This shaft takes the torque of a worm wheel at one end of a winch, through the loose drum, to a sliding jaw clutch at the other. Positions are in mm from the winch's middle, plus toward the wheel.

- Clutch-end bush: −233.6 to −208.6
- Jaw clutch, 34 long with two keyways: slides between −206.6 and −159.6; bought keys 8 x 8 x 56, round ends, centred at −179.1
- Drum bushes: −148.9 to −123.9 and 131.5 to 156.5
- Thrust washers, 1.5 thick, one at each end of the drum (−148.9 and 156.5): the clutch keys stop the first, the housing's face at 158.1 the second
- Lip seal for a 32 mm shaft: 158 to 164
- Housing bushes: 164.9 to 184.9 and 225 to 245
- Wheel hub, bore 32, four keyways: 186.6 to 224.6; bought keys 8 x 8 x 36, square ends, centred at 205.6

All bushes measure 32.02 once pressed in and want 0.1 of play. The ends may reach −238 and 246. Torque is 1,750 N m. With the rope at the clutch side, the clutch-end bush carries 28 kN. It runs in grease and oil at up to 14 rev/min; 1,000 a year.

Bending and torque meet at the clutch keyseats. The bush's 28 kN acts 66 mm from where the seats reach full width, giving 1,850 N m. With two seats 4 mm deep cut away, that and 1,750 N m of torque make about 930 MPa. I therefore choose 42CrMo4, hardened to 46 HRC, with a yield near 1,300 MPa. Life at full load is still finite.

The shaft is one plain diameter, 31.92 mm, which gives the bushes their play and lets everything slide on from the ends. Only the wheel's seat is raised, to 32.06, for a press fit of 0.06. It ends 1 mm short of the hub's outer face.

The keyseats are milled with round ends. Those for the wheel are 44 mm long, so that the square-ended 36 mm keys lie on the flat floor. The shaft runs from −233.5 to 243.5 with 1.5 mm chamfers, and is ground after hardening for bushes and seal.

The part in CadQuery (millimetres):

```python
"""Drum shaft."""

import cadquery as cq

SHAFT_D, SHAFT_PLAY, WHEEL_GRIP, SHAFT_ENDS = 32, 0.08, 0.06, (-233.5, 243.5)
WHEEL_KEY = (8, 8, 44, 4)
CLUTCH_KEY = (8, 8, 56, 4)
CLUTCH_KEY_X = -179.1  # the keys also keep the drum's washer, with 0.8 of end play
BOX_X = 201.6
WHEEL_HUB = (-15, 23)
WHEEL_KEY_X = BOX_X + sum(WHEEL_HUB) / 2
WHEEL_SEAT = (BOX_X + WHEEL_HUB[0], BOX_X + WHEEL_HUB[1] - 1)


def rod(d, z0, z1):
    return cq.Workplane("XY", origin=(0, 0, min(z0, z1))).circle(d / 2).extrude(abs(z1 - z0))


def key_seats(key, shaft_d, z, count=1):
    """Where keys lie on a shaft, the first toward +X."""
    first = cq.Plane(origin=(shaft_d / 2 - key[3], 0, z), xDir=(0, 0, 1), normal=(1, 0, 0)).location
    return [cq.Location((0, 0, 0), (0, 0, 1), 360 * k / count) * first for k in range(count)]


def make_key(key):
    return cq.Workplane("XY").slot2D(key[2], key[0]).extrude(key[1])


shaft = rod(SHAFT_D - SHAFT_PLAY, *SHAFT_ENDS).edges("%CIRCLE").chamfer(1.5)
shaft = shaft.union(rod(SHAFT_D + WHEEL_GRIP, *WHEEL_SEAT))
for key, z, count in ((WHEEL_KEY, WHEEL_KEY_X, 4), (CLUTCH_KEY, CLUTCH_KEY_X, 2)):
    for seat in key_seats(key, SHAFT_D, z, count):
        shaft = shaft.cut(cq.Workplane(obj=make_key(key).val().moved(seat)))

result = shaft
```
